A hollow-shaft motor moves this screw along its axis; the customer's carriage keeps it from turning. Positions are from the shoulder where the load seats, positive toward the motor.

1. It advances 4 mm for each turn of the nut, right hand.
2. The nut is acetal, 16 mm long. Over the 150 mm stroke its far end moves from 35 to 185. Pressure on its flanks must stay under 5 MPa at 330 N.
3. The nut sits in a sleeve with a 7 mm bore, which the screw passes freely.
4. The load has an M4 female thread, at least 9 mm deep, and seats against the shoulder.
5. It withstands 330 N of push or pull, with up to 169 mm unsupported.
6. Customers wind it into the motor by hand, far end first, and it must fit a 215 mm carton.
7. Indoor air, little grease, no rust. 30,000 a year.

The sleeve limits the diameter, so the screw is 6.35 mm over the thread with a 4.75 mm root. As a strut with pinned ends it holds π² × 193,000 × 25 / 169² ≈ 1,670 N, five times the load.

A 4 mm lead in one start would give the nut few flanks. Two starts at 2 mm pitch double them, and 330 N then presses with about 4.8 MPa. The flanks stand 30° apart. Both edges of each crest are chamfered 0.15 mm deep, so they don't scrape the acetal.

The thread is 187 mm long, 2 mm more than the stroke needs. With the 8 mm M4 stud the screw measures 195 mm. The stud's thread runs out 1.1 mm before the shoulder, so two M4 washers, 1.6 mm together and packed with each screw, go between the shoulder and the load. A 4.3 mm counterbore 1.2 mm deep in the load does instead. A 90° countersink would have to open to 6.2 mm, past the shoulder's 5.55 mm face. At the motor's peak push of 175 N the nut also twists the screw with 0.22 N m, in the sense that unscrews the stud from the load. Friction at the shoulder holds only about 0.15 × 175 × 2.4 ≈ 63 N mm, and the screw has no flats to tighten it by, so the stud is fixed in the load with medium-strength thread locker. Over the washers 6 mm of full thread is in the load, and the twist shears the locker there with about 220 / (π × 4 × 6 × 2) ≈ 1.5 MPa; such lockers hold 5 MPa or more. Stainless cures them slowly, so the fitting note packed with each screw asks for clean threads, activator and 24 hours before the motor runs. To undo the stud, the screw is gripped in soft jaws within 19 mm of the shoulder, where the nut never comes. A 0.9 mm chamfer leads the far end into the nut.

Stainless 303 turns well and doesn't need plating. The slender bar would spring away from the tool, so the thread is cut in short lengths beside the collet, then polished.

The model, in build123d:

```python
"""Lead screw. The stud's shoulder is on z = 0."""

from math import radians, tan
from build123d import *

SCREW_D, ROOT_D, THREAD_L = 6.35, 4.75, 187
PITCH, STARTS, FLANK, CREST = 2, 2, 15, 0.73
CREST_BREAK, BREAK_ANGLE = 0.15, 30
LEAD = PITCH * STARTS
STUD_D = 4  # M4, fixed in the load with thread locker: a push would unscrew it
STUD_L = 8
STUD_CHAMFER = 0.4
END_CHAMFER = 0.9  # the far end leads into the nut
TIP_CLEARANCE = 0.1


def slope(angle):
    return tan(radians(angle))


def section(points):
    """A half section (radius, z), to be revolved about z."""
    with BuildSketch(Plane.XZ) as sketch:
        Polygon(*points, align=None)
    return sketch.sketch


def flank_points(radii, width_at_crest, widens):
    """A groove's half width at each radius; it widens outward (1, in the screw) or inward (-1, in the nut)."""
    return [(r, width_at_crest / 2 + widens * (r - SCREW_D / 2) * slope(FLANK)) for r in radii]


def thread_turn(side, lead=LEAD):
    """One turn of a groove, from the points (radius, half width) along its side."""
    with BuildPart() as turn:
        with BuildLine() as helix:
            Helix(lead, lead, (side[0][0] + side[-1][0]) / 2)
        sweep(section([*[(r, -w) for r, w in side], *reversed(side)]), helix.line, is_frenet=True)
    return turn.part


def thread_places(phase, length):
    """Both starts, turn by turn, from before a piece to past its end."""
    return [(0, 0, phase + k * PITCH) for k in range(-STARTS - 1, int(length / PITCH) + 2)]


r, stud = SCREW_D / 2, STUD_D / 2
with BuildPart() as screw:
    revolve(section([(0, -STUD_L), (stud - STUD_CHAMFER, -STUD_L), (stud, STUD_CHAMFER - STUD_L), (stud, 0), (r - STUD_CHAMFER, 0),
                     (r, STUD_CHAMFER), (r, THREAD_L - END_CHAMFER), (r - END_CHAMFER, THREAD_L), (0, THREAD_L)]), Axis.Z)
    root, edge = flank_points((ROOT_D / 2, r - CREST_BREAK), PITCH - CREST, 1)
    rise = CREST_BREAK + TIP_CLEARANCE / 2
    groove = thread_turn([root, edge, (edge[0] + rise, edge[1] + rise / slope(BREAK_ANGLE))])
    with Locations(*thread_places(0, THREAD_L)):
        add(groove, mode=Mode.SUBTRACT)

result = screw.part
```
